Hang a small UV-C lamp under the cap of a turning robot mast. Heights run down from the cap's underside, depths forward from the lamp's mounting face, which looks forward.

The lamp weighs 150 g. It has two M4 threads in its mounting face, one above the other, 26 and 68 mm down. Its centre of mass is 26 mm behind that face and 39 mm to the side of the threads. The cap has one M4 thread, in line with the lamp's threads and 18 mm forward.

The mast turns at 90 degrees a second and stops in a quarter of a second, with the lamp about 170 mm from its axis. UV-C light makes most plastics brittle. It must be possible to change the lamp with the cap in place. 30 a year.

UV-C rules out a printed plastic bracket, so this is bare aluminium sheet, 2 mm thick, laser-cut with a single bend.

The upright leg is 80 mm high and 32 wide, with both lamp screws on its middle line. The top leg runs forward, 27 mm deep over all, away from the lamp. So the cap's screw is reached from below, and the lamp's two screws from the front, with the cap left on.

The load is tiny. The lamp's 1.5 N, 26 mm behind the leg, bends it with 0.04 N m, or 2 N/mm². When the mast stops, the lamp pushes sideways with less than 0.2 N. One screw in the cap holds that by friction, and the lamp's weight pulls along that screw and doesn't turn the bracket round it.

The cap screw sits 16 mm in front of the leg, so its head and a key clear the bend.

The part in FreeCAD (millimetres):

```python
"""Lamp bracket, drawn where it sits on the mast: z runs up from the floor and the mast turns about x = y = 0.
The cap's underside is at z = 1952, the lamp's mounting face at y = -48, and forward is -y."""

import math
import FreeCAD as App
import Part
from FreeCAD import Vector

CLEAR = {2: 2.4, 2.5: 2.9, 3: 3.4, 4: 4.5, 5: 5.5, 6: 6.6, 8: 9, 10: 11}

SHEET = 2
CAP_Z = 1952
LAMP_Z = 1905
LAMP_BRACKET_X = (-150, -118)
LAMP_FACE = -48
LAMP_SCREWS = [(-134, LAMP_Z - 21), (-134, LAMP_Z + 21)]
LAMP_BRACKET_SCREWS = [(-134, -66)]


def clearance(places, way, m, depth):
    """Clearance holes for M screws, as cylinders that run from the places along way."""
    return [Part.makeCylinder(CLEAR[m] / 2, depth, p, way) for p in places]


y, top = LAMP_FACE - SHEET, CAP_Z - SHEET
bottom, front = LAMP_Z - 33, y - 25

# The bend has an inside radius of one sheet thickness
inside, outside = SHEET, 2 * SHEET
bend_y, bend_z = y - inside, top - inside


def at(py, pz):
    return Vector(LAMP_BRACKET_X[0], py, pz)


def bend(radius):
    """The quarter arc from the upright leg to the top leg."""
    d = radius * math.sqrt(0.5)
    return Part.Arc(at(bend_y + radius, bend_z), at(bend_y + d, bend_z + d), at(bend_y, bend_z + radius)).toShape()


profile = Part.Wire([
    Part.makeLine(at(LAMP_FACE, bottom), at(LAMP_FACE, bend_z)),
    bend(outside),
    Part.makeLine(at(bend_y, CAP_Z), at(front, CAP_Z)),
    Part.makeLine(at(front, CAP_Z), at(front, top)),
    Part.makeLine(at(front, top), at(bend_y, top)),
    bend(inside),
    Part.makeLine(at(y, bend_z), at(y, bottom)),
    Part.makeLine(at(y, bottom), at(LAMP_FACE, bottom)),
])
bracket = Part.Face(profile).extrude(Vector(LAMP_BRACKET_X[1] - LAMP_BRACKET_X[0], 0, 0))

holes = clearance([Vector(a, b, CAP_Z) for a, b in LAMP_BRACKET_SCREWS], Vector(0, 0, -1), 4, SHEET)
holes += clearance([Vector(a, y, b) for a, b in LAMP_SCREWS], Vector(0, 1, 0), 4, SHEET)
bracket = bracket.cut(holes)

result = bracket
Part.show(result)
```
